A small quadcopter has a black body with a silver cover plate on its tail. Design that plate; 100,000 are needed a year.

Positions are in mm from the body's middle, x right and y toward the nose.

- It lies in a U-shaped recess of the body, 0.9 deep. The right half has its corners at (0, -63), (19.1, -60.4), (22.9, -27.8), (16.3, -10.2), (14.1, -27.2), (16.6, -31.8), (13.9, -54), (8.6, -55.6) and (4.3, -48.2). These corners are rounded to radii of 91, 7.4, 15.5, 0.3, 0.4, 3, 4, 2 and 1.2 in turn.
- The recess floor is crowned to a radius of 139. The crown peaks at (0, -41), in the open middle of the U, and is a dome from there to the tail; forward of about y = -38 it is a barrel that falls 1.1° toward the nose.
- The body has round holes 1.7 across at (±18.4, -35) and (±5, -56), with 1.9 free below the recess floor at their centres.
- Four body screws with 2.7 heads sit below it at (±18.1, -26.5) and (±14.5, -57). A repairer must reach them with the plate in place.
- It carries no load beyond handling.

Only this plate is silver, so I mould it separately in ABS and spray it before it goes on. The body then needs no masking.

It is 1.1 mm thick and follows the crowned floor, so it stands 0.2 mm proud of the body around it. The edge keeps about 0.15 mm from the recess, which leaves room for paint and moulding scatter.

Four pegs, 1.5 mm across and 1.8 mm long, drop into the body's 1.7 mm holes and place the plate while its cement sets. They end 0.1 mm short of the free depth, so the plate rests on the floor and not on its pegs.

Over each body screw is a hexagonal hole 3.1 mm across flats, in a shallow round recess. The 2.7 mm screw head must pass, so that the body can be opened without prising off a cemented plate. The hole leaves the head 0.2 mm a side, because the pegs let the plate set up to 0.1 mm off centre, and paint narrows the hole further. A hole of 2.8 mm would leave only 0.05 mm a side, and the head could catch under the plate.

The model, in build123d:

```python
"""Deck: the cover plate, drawn in its place on the body. x and y are from the body's middle, z is up from the soles of the aircraft's feet."""

import functools
import math
from build123d import *

GAP = 0.1  # between mouldings that meet at a seam
CROWN_Z, CROWN_R, CROWN_Y, CROWN_FALL = 36.1, 140, -41, 1.1  # the deck is a barrel that falls toward the nose and ends in a dome
DECK_T = 1.1
DECK_OUTLINE = [(0, -63, 91), (19.1, -60.4, 7.4), (22.85, -27.8, 15.5), (16.3, -10.2, 0.3), (14.1, -27.2, 0.4), (16.6, -31.8, 3),
                (13.9, -54, 4), (8.6, -55.6, 2), (4.3, -48.2, 1.2)]
DECK_HOLES = [(18.1, -26.5), (14.5, -57)]
DECK_RECESS_D, DECK_HEX = 3.8, 3.1  # the body screws pass through, even if the plate sets off centre
DECK_PEGS = [(18.4, -35), (5, -56)]
PEG_D, PEG_L = 1.5, 1.8


def polar(r, angle):
    return Vector(r * math.cos(math.radians(angle)), r * math.sin(math.radians(angle)))


def tan(angle):
    return math.tan(math.radians(angle))


def whole(half):
    """An outline from its right half."""
    return [*half, *((-x, y, r) for x, y, r in reversed(half) if x)]


def pair(*shapes):
    """Features of the right side with their twins on the left."""
    return [twin for shape in shapes for twin in (shape, shape.mirror(Plane.YZ))]


def outline(corners, z=0, inset=0):
    """A level wire through corners (x, y, radius), moved inward by inset."""
    points = [Vector(x, y, z) for x, y, _ in corners]
    hand = math.copysign(1, sum(a.cross(b).Z for a, b in zip(points, points[1:] + points[:1])))
    turns = []
    for k, point in enumerate(points):
        come, go = (point - points[k - 1]).normalized(), (points[(k + 1) % len(points)] - point).normalized()
        bend = math.atan2(come.cross(go).Z, come.dot(go))
        inward = Vector(-come.Y - go.Y, come.X + go.X).normalized() * hand
        point += inward * (inset / math.cos(bend / 2))
        convex = math.copysign(1, bend * hand)
        r = max(corners[k][2] - inset * convex, 0.2) if corners[k][2] else 0
        reach = r * abs(math.tan(bend / 2))
        turns.append((point - come * reach, point + inward * (convex * r * (1 / math.cos(bend / 2) - 1)), point + go * reach, r))
    edges = []
    for k, (start, middle, end, r) in enumerate(turns):
        edges += [Edge.make_three_point_arc(start, middle, end)] if r else []
        edges.append(Edge.make_line(end, turns[(k + 1) % len(turns)][0]))
    return Wire(edges)


def prism(corners, z0, z1, draft=0, inset=0):
    """The outline at z0, drawn in by the draft on its way to z1."""
    if not draft:
        return Solid.extrude(Face(outline(corners, z0, inset)), (0, 0, z1 - z0))
    return Solid.make_loft([outline(corners, z0, inset), outline(corners, z1, inset + abs(z1 - z0) * tan(draft))], ruled=True)


def post(at, d, z0, z1, draft=0):
    """A round post or hole, d across at z0 and drawn in by the draft on its way to z1."""
    plane, high = Plane((at[0], at[1], z0), x_dir=(1, 0, 0), z_dir=(0, 0, z1 - z0)), abs(z1 - z0)
    return Solid.make_cone(d / 2, d / 2 - high * tan(draft), high, plane) if draft else Solid.make_cylinder(d / 2, high, plane)


@functools.cache
def crown(below=0):
    """All that lies under the deck's face, or under a face so much lower."""
    r, centre = CROWN_R - below, Vector(0, CROWN_Y, CROWN_Z - CROWN_R)
    edges = [Edge.make_three_point_arc((0, -r, 0), (0, -r * math.sqrt(0.5), -r * math.sqrt(0.5)), (0, 0, -r)),
             *Wire.make_polygon([(0, 0, -r), (0, 120, -r), (0, 120, 0), (0, -r, 0)], close=False).edges()]
    return Solid.revolve(Face(Wire(edges)), 360, Axis.Y).rotate(Axis.X, -CROWN_FALL).translate(centre)


def crown_z(x, y):
    return round(crown().find_intersection_points(Axis((x, y, 50), (0, 0, -1)))[0][0].Z, 1)


def deck_holes():
    holes = []
    for x, y in DECK_HOLES:
        top = crown_z(x, y)
        hexagon = [(*tuple(polar(DECK_HEX / math.sqrt(3), 30 + 60 * k) + Vector(x, y))[:2], 0) for k in range(6)]
        holes += pair(prism(hexagon, top - 2, top + 1).fuse(post((x, y), DECK_RECESS_D + 0.2, top + 0.4, top - 0.5, 5)))
    return holes


@functools.cache
def make_deck():
    with BuildPart() as deck:
        add((prism(whole(DECK_OUTLINE), 30, 40, inset=GAP) & crown()).solid())
        add(crown(DECK_T), mode=Mode.SUBTRACT)
        add(pair(*(post(at, PEG_D, crown_z(*at) - DECK_T - PEG_L, crown_z(*at) - DECK_T / 2) for at in DECK_PEGS)))
        add(deck_holes(), mode=Mode.SUBTRACT)
    return deck.part


result = make_deck()
```
